- Carries a robot's elbow from its shoulder, standing at one side of both.
- Datum: shoulder axis (J2) at the robot's middle plane, arm upright; x toward the arm, z up.
- J2 reducer output: face at x 98, 80 across, eight M8 on a 55 circle.
- J3 reducer output: parallel axis at z 270, face at x 90, 52 across, eight M6 on a 32 circle.
- The rims of shoulder (190 across) and elbow (150 across) end at x 65.
- A 16 mm cable loom loops round both reducers and must pass from one to the other inside the arm, open for service.
- J2's rear buffer: 32 across, M8 stud, on the rear edge at x 86, z 130; 11 kN.
- J3's stop pin: at z 179, spigot 14, 69 N m.
- J2's front stop: a dog 71 to 86 mm from the J2 axis, seated at x 70.5, with two M6 at y 34.4, z -70.6 and y 49.4, z -61 (y to the rear).
- Zero pins, 6 across, go through the arm: into the shoulder at y 36.3, z 71.3, and into the elbow at y -39.9, z 222.5.
- The J2 motor's shaft screw is reached from outside, through a bore of 20 on the J2 axis that a plug closes.
- Peak torques: J2 333 N m, J3 82 N m; J1 twists the upright arm with 157 N m.
- 300 a year.

Two round rooms for the looms and a beam between them make a shape for casting: A356 in sand, with a core in each cone, milled from both sides and both edges.

The cones, 192 and 154 mm across at their rims, cover the reducers. Their rims are faced at x 66.5, 1.5 mm from those of shoulder and elbow. Each output sits in a pilot 3 mm deep, and the screws go in from outside.

The beam is 108 wide and 37 thick. It is an open channel, so that the loom can be laid in and covered with a flat plate. An open channel is weak in twist, and J1 twists it at every start. So its side walls are 25 mm thick at the lower cone, 10 in the middle and 14 at the upper cone. The rear wall grows to 20 mm behind the buffer's stud. Even so, the lower root stays the place to watch in an endurance run.

CAD program (build123d, mm):

```python
"""Upper arm."""

import math
from functools import cache
from typing import NamedTuple
from build123d import *

UPPER_ARM = 270
POSE = (-21, 30, 136, 0, 3, 0)  # from the upright, stretched arm
DRAFT = 1.2  # degrees
STOCK = 2.5  # on machined faces of castings
LEAD_IN = 0.5
PILOT_PLAY = 0.03  # seats are bored this much over the pilots of bought units; between made pieces it comes off the shaft
PITCH = {3: 0.5, 4: 0.7, 5: 0.8, 6: 1, 8: 1.25, 10: 1.5}
CLEAR = {3: 3.4, 4: 4.5, 5: 5.5, 6: 6.6, 8: 9, 10: 11}
DRILL_POINT = 140
WAYS = {"+X": Vector(1, 0, 0), "-X": Vector(-1, 0, 0), "+Y": Vector(0, 1, 0), "-Y": Vector(0, -1, 0), "+Z": Vector(0, 0, 1), "-Z": Vector(0, 0, -1)}


class CupGear(NamedTuple):
    """Cup-type strain wave unit. z = 0 is the back of its flange, the output faces +z."""
    size: int
    ratio: int
    flange: int
    flange_h: float
    body: int
    length: int
    out: int
    out_h: float
    pilot: int
    pilot_h: float
    cup: int
    circle: float
    count: int
    screw: int
    out_circle: float
    out_count: int
    out_screw: int
    out_depth: float
    o_ring: tuple
    grams: tuple  # circular spline, flexspline, wave generator


G2 = CupGear(32, 100, 138, 12, 113, 45, 80, 5, 90, 5, 81, 125, 12, 6, 55, 8, 8, 13, (100, 2), (2100, 580, 520))
G3 = CupGear(20, 100, 93, 9, 72, 33, 52, 5, 58, 4, 51, 82, 8, 5, 32, 8, 6, 10, (64, 1.5), (630, 210, 140))
OUTPUT_SEAT = 3  # depth of each link's pilot on its reducer's output
DOG_PLAY = 0.1
PADS = {"J1": (14, 22, 22), "J2": (18, 15, 24), "Small": (3.5, 6.5, 8)}  # thickness, radial width, height
J2_BUFFER = (32, 25, 8, 12)  # diameter, height, stud, its length
J3_COLLAR = (26, 3)
J3_SPIGOT = (14, 5)
J3_POST_SCREW = (8, 20)
J3_POST_WASHER = (8.4, 16, 1.6)
ZERO_PIN = 6  # reamed across each joint
LOOM_D = {"Trunk": 17, "Main": 16, "Forearm": 10, "Wrist": 10}
CLIP_WALL = 2
CLIP_EYE = 5
BOSS_PAD, BOSS_SPOT = 15, 16  # cast bosses for clips and earth studs, and their spot faces
J2_BACK = 53
J2_DOG, J2_DOG_X, J2_DOG_SCREWS = (71, 86, 283, 323), (42, 70.5), (296, 309)  # radii and angles in the upper arm, to the middle of its pad
J2_PIN = (80, 63)
ARM_X, ARM_INNER, ARM_FACE, DISC_FACE = 66.5, 70, 107, 121.5
LOWER_CONE, UPPER_CONE = (192, 126), (154, 98)
BEAM_W = 108
BEAM_WALLS = ((25, 76, 12), (10, 146, 40), (14, 216, 8))  # thickness, place along the arm, rounding: the channel's walls grow toward both cones
COVER_FROM_R = 75
COVER_ROWS, COVER_Y = (70, 106, 142, 178, 214), 46.5
PAIR_PITCH, CAP_SCREW_R = 9, 44
GUSSET = ((-74, 262), (-90, 218), (-53, 181))
J3_STOP_R, CONE_WALLS = 91, (5, 6.5)
ROOT_PAD, ROOT_PAD_FROM = 3, 20  # thickens the lower cone where the beam's rear wall runs in, from this angle to the zero pin's boss
J3_PIN = (62, 230)  # radius and angle about J3, which stands at 90 degrees when the pin goes in
ARM_RUN, ARM_CLIPS, ARM_BOSS_X = (95, 11), (25, 60), 81  # the loom's slanted run: its start and angle, and the clips along it
ARM_EARTH_AT = (-32, 146)
J2_BUFFER_AT, J2_BUFFER_Y, J2_BUFFER_WALL = (86, 130), 55, 20  # on the rear edge
J3_POST_X, J3_POST_BOSS, J3_POST_RIB = 69, 28, 14
HUB_PLUG = (20, 16)
NIPPLE = (80, 180)
J3_BACK = 57


def level(axis, at):
    """The sketch plane across an axis. Its coordinates are (y, z), (x, z) or (x, y)."""
    return {"X": Plane.YZ.offset(at), "Y": Plane.XZ.offset(-at), "Z": Plane.XY.offset(at)}[axis[-1]]


def on(axis, at, points):
    return [level(axis, at).from_local_coords((*p, 0)) for p in points]


def polar(radius, degrees, centre=(0, 0)):
    return (centre[0] + radius * math.cos(math.radians(degrees)), centre[1] + radius * math.sin(math.radians(degrees)))


def ring(diameter, count, start=None, centre=(0, 0)):
    start = 180 / count if start is None else start
    return [polar(diameter / 2, start + k * 360 / count, centre) for k in range(count)]


def grid(width, height, centre=(0, 0)):
    return [(centre[0] + i * width / 2, centre[1] + j * height / 2) for i, j in ((-1, -1), (1, -1), (1, 1), (-1, 1))]


def outline(corners):
    """A polygon; a third number rounds that corner."""
    with BuildSketch() as sketch:
        Polygon(*[c[:2] for c in corners], align=None)
        for corner in corners:
            if len(corner) > 2 and corner[2]:
                fillet(sketch.vertices().sort_by_distance((*corner[:2], 0))[0], corner[2])
    return sketch.sketch


def both_sides(corners, flip=0):
    """Corners of one half, followed by their mirror image."""
    return [*corners, *[tuple(-v if k == flip else v for k, v in enumerate(c)) for c in corners[::-1] if c[flip]]]


def oblong(width, height, centre=(0, 0), radius=0):
    return outline([(*c, radius) for c in grid(width, height, centre)])


def discs(diameter, *centres):
    with BuildSketch() as sketch:
        with Locations(*(centres or [(0, 0)])):
            Circle(diameter / 2)
    return sketch.sketch


def sector(inner, outer, start, end, centre=(0, 0)):
    fan = [polar(2 * outer, start + (end - start) * k / 4, centre) for k in range(5)]
    return (discs(2 * outer, centre) - discs(2 * inner, centre)) & outline([centre, *fan])


def spoke(width, angle, centre=(0, 0)):
    """A strip along a radius: the room of a stop's pad between the two faces that press it."""
    return Pos(*centre) * Rot(0, 0, angle) * oblong(200, width, (100, 0))


def prism(axis, start, end, sketch, mode=Mode.ADD, taper=0):
    return extrude(level(axis, start) * sketch, amount=abs(end - start), dir=WAYS[("+" if end > start else "-") + axis], taper=taper, mode=mode)


def spin(axis, corners, centre=(0, 0), mode=Mode.ADD):
    """Revolves corners (radius, place along the axis) about an axis through centre."""
    origin, along = on(axis, 0, [centre])[0], WAYS["+" + axis]
    radial = Vector(0, 0, -1) if axis != "Z" else Vector(-1, 0, 0)
    return revolve(Plane(origin, radial, radial.cross(along)) * outline(corners), Axis(origin, along), mode=mode)


def blend(part, radius, pick=lambda edge: True):
    """Rounds the corners where the last feature meets what was there."""
    fillet([edge for edge in part.edges(Select.NEW) if pick(edge)], radius)


def seat(axis, face, floor, diameter, centre=(0, 0)):
    """Cuts a round seat with its lead-in."""
    r, inward = diameter / 2, math.copysign(LEAD_IN, floor - face)
    spin(axis, [(0, face), (r + LEAD_IN, face), (r, face + inward), (r, floor), (0, floor)], centre, Mode.SUBTRACT)


def facing(way, at, x_dir=None):
    """The place of a round part whose own z points this way."""
    return Plane(at, x_dir or ((0, 1, 0) if way[1] == "X" else (1, 0, 0)), WAYS[way]).location


class Holes(NamedTuple):
    """kind: tap, drill, ream or spot (flat bottom). way: the side that they open to. sink: a counterbore's diameter and depth."""
    kind: str
    d: float
    way: str
    points: list
    depth: float
    through: bool = False
    sink: tuple = ()

    @property
    def core(self):
        return round(self.d - PITCH[self.d], 2) if self.kind == "tap" else self.d

    @property
    def drilled(self):
        return self.depth + (3 * PITCH[self.d] if self.kind == "tap" and not self.through else 0)


def holes(kind, d, way, at, points, depth, through=False, sink=()):
    return Holes(kind, d, way, on(way, at, points), depth, through, sink)


def hole_shape(h):
    corners = [(0, 0), (h.sink[0] / 2, 0), (h.sink[0] / 2, -h.sink[1]), (h.d / 2, -h.sink[1])] if h.sink else [(0, 0), (h.d / 2, 0)]
    corners.append((h.d / 2, -h.depth))
    if h.drilled > h.depth:
        corners += [(h.core / 2, -h.depth), (h.core / 2, -h.drilled)]
    point = 0 if h.through or h.kind == "spot" else h.core / 2 / math.tan(math.radians(DRILL_POINT / 2))
    with BuildPart() as tool:
        spin("Z", [*corners, (0, -h.drilled - point)])
    return tool.part


def drill(table):
    for h in table:
        shape = hole_shape(h)
        add([facing(h.way, p) * shape for p in h.points], mode=Mode.SUBTRACT)


J3_AT, J3_STOP_AT = (0, UPPER_ARM), (0, UPPER_ARM - J3_STOP_R)
J2_OUT_X, J3_OUT_X = J2_BACK + G2.length, J3_BACK + G3.length
J2_HEAD_X, J3_HEAD_X = J2_OUT_X + 14, J3_OUT_X + 9
ARM_COVER_SCREWS = [*[(y, z) for y in (-COVER_Y, COVER_Y) for z in COVER_ROWS], (0, UPPER_ARM + 28), *ring(PAIR_PITCH, 2, 90, J3_AT)]
CAP_SCREWS = [*ring(2 * CAP_SCREW_R, 2, 90 - POSE[1]), *ring(PAIR_PITCH, 2, 90 - POSE[1])]
ARM_WINDOWS = [(40, 22, (0, 87)), (40, 28, (-12, UPPER_ARM - 62))]  # cable windows through the cones
ARM_RELIEF, ARM_LIP_X = (ARM_WINDOWS[0][0], 25, (0, 77), 6.5), 100  # inside the lower cone, the window's lip is cut back to a square land, clear of the J2 loom
J2_DOG_SCREW_AT = [polar(sum(J2_DOG[:2]) / 2, angle) for angle in J2_DOG_SCREWS]
ARM_PINS = [polar(*J2_PIN), polar(*J3_PIN, J3_AT)]


def clip_reach(loom):
    return LOOM_D[loom] / 2 + CLIP_WALL + CLIP_EYE


def on_arm_run(along, aside=0):
    return polar(aside, ARM_RUN[1], polar(along, 90 + ARM_RUN[1], (0, ARM_RUN[0])))


ARM_BOSSES = [*[on_arm_run(along, clip_reach("Main")) for along in ARM_CLIPS], ARM_EARTH_AT]
ARM_HOLES = [
    holes("drill", CLEAR[G2.out_screw], "+X", DISC_FACE, ring(G2.out_circle, G2.out_count), DISC_FACE - J2_OUT_X, True, (14, DISC_FACE - J2_HEAD_X)),
    holes("drill", CLEAR[G3.out_screw], "+X", ARM_FACE, ring(G3.out_circle, G3.out_count, centre=J3_AT), ARM_FACE - J3_OUT_X, True, (10.5, ARM_FACE - J3_HEAD_X)),
    holes("tap", 3, "+X", ARM_FACE, ARM_COVER_SCREWS, 7),
    holes("tap", 3, "+X", DISC_FACE, CAP_SCREWS[:2], 7),
    holes("spot", BOSS_SPOT, "+X", ARM_BOSS_X + STOCK, ARM_BOSSES, STOCK),
    holes("tap", 4, "+X", ARM_BOSS_X, ARM_BOSSES, 6.5),
    holes("spot", J3_POST_WASHER[1] + 2, "+X", ARM_BOSS_X + STOCK, [J3_STOP_AT], STOCK),
    holes("drill", CLEAR[J3_POST_SCREW[0]], "+X", ARM_BOSS_X, [J3_STOP_AT], ARM_BOSS_X - J3_POST_X - J3_SPIGOT[1], True),
    holes("tap", J2_BUFFER[2], "+Y", J2_BUFFER_Y, [J2_BUFFER_AT], J2_BUFFER_WALL + 0.5, True),
    holes("ream", ZERO_PIN, "-X", ARM_X, ARM_PINS, ARM_FACE + STOCK + 1 - ARM_X, True),
    holes("spot", 10, "-Y", -BEAM_W / 2 - 5, [NIPPLE], 2),
    holes("tap", 5, "-Y", -BEAM_W / 2 - 3, [NIPPLE], 7),
    holes("tap", 6, "-X", J2_DOG_X[1], J2_DOG_SCREW_AT, 12),
]


def j2_dog_outline(gap=0.0):
    """With a gap, it is the dog's seat, open to the inside and toward the pad."""
    inner, outer, tail, head = J2_DOG
    with BuildSketch() as sketch:
        add(sector(inner - 8, outer + gap, tail - gap, head + 2) if gap else sector(*J2_DOG) - spoke(PADS["J2"][0], head))
        fillet(sketch.vertices().sort_by_distance((*polar(outer, tail), 0))[0], 4.5)
    return sketch.sketch


def cone(centre, sizes, face, mode=Mode.ADD):
    big, small = sizes[0] / 2, sizes[1] / 2
    belly = ((big + small) / 2 + 1.5, (ARM_INNER + face) / 2, 150)
    spin("X", [(0, ARM_X - STOCK), (big - 0.3, ARM_X - STOCK), (big, ARM_INNER), belly, (small - 0.65 * STOCK, face + STOCK), (0, face + STOCK)], centre, mode)


def beam_outline():
    w = BEAM_W / 2
    return outline(both_sides([(w, 30), (w, UPPER_ARM - 45, 200), (w - 6, UPPER_ARM)]))


@cache
def arm_outside():
    with BuildPart() as part:
        prism("X", ARM_INNER, ARM_FACE + STOCK, beam_outline(), taper=2)
        for centre, sizes, face, radius in (((0, 0), LOWER_CONE, DISC_FACE, 14), (J3_AT, UPPER_CONE, ARM_FACE + 0.3, 6)):
            cone(centre, sizes, face)
            blend(part, radius, lambda edge: edge.bounding_box().size.X > 8)
        prism("X", ARM_INNER, ARM_INNER + 12, outline([GUSSET[0], (*GUSSET[1], 20), GUSSET[2], (-30, GUSSET[2][1]), (-30, GUSSET[0][1])]), taper=20)
        prism("X", ARM_INNER, NIPPLE[0] + 7, oblong(12, 16, (-BEAM_W / 2 + 1, NIPPLE[1]), 2), taper=2)  # boss of the plug screw
        prism("X", ARM_INNER, J3_POST_X - STOCK, discs(J3_COLLAR[0] + 1, J3_STOP_AT), taper=5)  # pad for the J3 stop pin
        prism("X", ARM_INNER, J2_BUFFER_AT[0] + J2_BUFFER[0] / 2 + 1, oblong(12, J2_BUFFER[0] + 4, (J2_BUFFER_Y + STOCK - 6, J2_BUFFER_AT[1]), 2), taper=2)  # and for the J2 buffer
    return part.part


def j2_buffer_backing():
    """The rear wall thickens behind the J2 buffer."""
    y, z, wall = J2_BUFFER_Y - J2_BUFFER_WALL, J2_BUFFER_AT[1], BEAM_W / 2 - 4
    return outline([(wall + 4, z - 50), (wall + 4, z + 34), (wall, z + 34), (y, z + 12, 10), (y, z - 12, 10), (wall, z - 50)])


@cache
def arm_channel():
    """The cable channel under the flat cover."""
    with BuildPart() as part:
        prism("X", ARM_FACE + 8, ARM_INNER + 5, outline(both_sides([(BEAM_W / 2 - wall, z, rounding) for wall, z, rounding in BEAM_WALLS])), taper=DRAFT)
        fillet(part.edges().group_by(Axis.X)[0], 3)
        cone((0, 0), LOWER_CONE, DISC_FACE, Mode.SUBTRACT)
        spin("X", [(0, ARM_INNER), (UPPER_CONE[0] / 2, ARM_INNER), (UPPER_CONE[1] / 2 + 8, ARM_FACE), (UPPER_CONE[1] / 2 + 7, ARM_FACE + 10), (0, ARM_FACE + 10)], J3_AT, Mode.SUBTRACT)
        prism("X", ARM_FACE + 9, ARM_INNER, discs(10, *ARM_COVER_SCREWS[:10]), Mode.SUBTRACT, taper=-DRAFT)
        prism("X", ARM_INNER, ARM_BOSS_X + 1.5, discs(J3_POST_BOSS, J3_STOP_AT), Mode.SUBTRACT, taper=5)  # the J3 stop pin's boss, ribbed to both walls
        prism("X", ARM_INNER, ARM_BOSS_X + 1, oblong(BEAM_W, J3_POST_RIB, J3_STOP_AT), Mode.SUBTRACT, taper=5)
        prism("X", ARM_INNER, ARM_FACE + 9, j2_buffer_backing(), Mode.SUBTRACT, taper=DRAFT)
        prism("X", ARM_INNER, ARM_BOSS_X + STOCK, discs(BOSS_PAD, *ARM_BOSSES), Mode.SUBTRACT, taper=3)
    return part.part


@cache
def arm_rooms():
    """The rooms inside the cones, where the cables loop round the reducers."""
    rooms = []
    ends = (((0, 0), LOWER_CONE, DISC_FACE, G2, J2_OUT_X, J2_PIN), (J3_AT, UPPER_CONE, ARM_FACE, G3, J3_OUT_X, J3_PIN))
    for (centre, (big, small), face, gear, out_x, (pin_r, pin_angle)), wall in zip(ends, CONE_WALLS):
        roof, r, hub, hub_x = face - 11, big / 2 - wall, gear.out / 2 + 6, out_x - OUTPUT_SEAT - STOCK
        top = r - (big - small) / 2 * (roof - ARM_INNER) / (face - ARM_INNER)
        with BuildPart() as part:
            spin("X", [(0, ARM_X - 8), (r, ARM_X - 8), (r, ARM_INNER), (top, roof, 4), (hub + 1, roof, 3), (hub, hub_x), (0, hub_x)], centre)
            prism("X", ARM_X - STOCK, roof, Pos(*centre) * Rot(0, 0, pin_angle) * oblong(30, 14, (pin_r + 8, 0), 6), Mode.SUBTRACT)  # boss of the zero pin
            if gear is G2:
                prism("X", ARM_X - STOCK, roof, sector(J2_DOG[0] + 1, big / 2, J2_DOG[2] - 7, J2_DOG[3] - 6), Mode.SUBTRACT)  # and of the J2 dog
                with BuildPart(mode=Mode.SUBTRACT):  # the pad at the beam's root
                    spin("X", [(r - ROOT_PAD, ARM_X - STOCK), (big / 2, ARM_X - STOCK), (big / 2, roof), (top - ROOT_PAD, roof), (r - ROOT_PAD, ARM_INNER)])
                    prism("X", ARM_X - STOCK, roof, sector(hub, big / 2, ROOT_PAD_FROM, pin_angle), Mode.INTERSECT)
        rooms.append(part.part)
    return rooms


def arm_face_outline():
    return oblong(140, 340, (0, 170)) - discs(2 * COVER_FROM_R - 2)


with BuildPart() as part:
    add(arm_outside())
    add([arm_channel(), *arm_rooms()], mode=Mode.SUBTRACT)
    # inner side: rims, the pilots on the two reducers, the relief behind the lower cable window
    prism("X", ARM_X, ARM_X - 5, oblong(200, 480, (0, 130)), Mode.SUBTRACT)
    for centre, gear, out_x in (((0, 0), G2, J2_OUT_X), (J3_AT, G3, J3_OUT_X)):
        prism("X", out_x - OUTPUT_SEAT, ARM_X, discs(gear.out + 14, centre), Mode.SUBTRACT)
        seat("X", out_x - OUTPUT_SEAT, out_x, gear.out + PILOT_PLAY, centre)
    prism("X", J2_DOG_X[1], ARM_X, j2_dog_outline(DOG_PLAY), Mode.SUBTRACT)
    prism("X", J3_POST_X, ARM_X, discs(J3_POST_BOSS, J3_STOP_AT), Mode.SUBTRACT)
    seat("X", J3_POST_X, J3_POST_X + J3_SPIGOT[1] + 0.5, J3_SPIGOT[0], J3_STOP_AT)
    prism("X", ARM_LIP_X, ARM_INNER, oblong(*ARM_RELIEF), Mode.SUBTRACT)
    # outer side: faces of cover and cap, cable windows, the way to the J2 shaft screw
    prism("X", DISC_FACE, DISC_FACE + 5, discs(LOWER_CONE[1] + 10), Mode.SUBTRACT)
    prism("X", ARM_FACE, ARM_FACE + 5, arm_face_outline(), Mode.SUBTRACT)
    for window in ARM_WINDOWS:
        prism("X", ARM_INNER + 5, ARM_FACE, oblong(*window, 7), Mode.SUBTRACT)
    seat("X", DISC_FACE, J2_OUT_X, HUB_PLUG[0])
    prism("Y", J2_BUFFER_Y, J2_BUFFER_Y + 5, oblong(60, J2_BUFFER[0] + 8, J2_BUFFER_AT), Mode.SUBTRACT)  # rear edge: the J2 buffer's seat
    drill(ARM_HOLES)

result = part.part
```
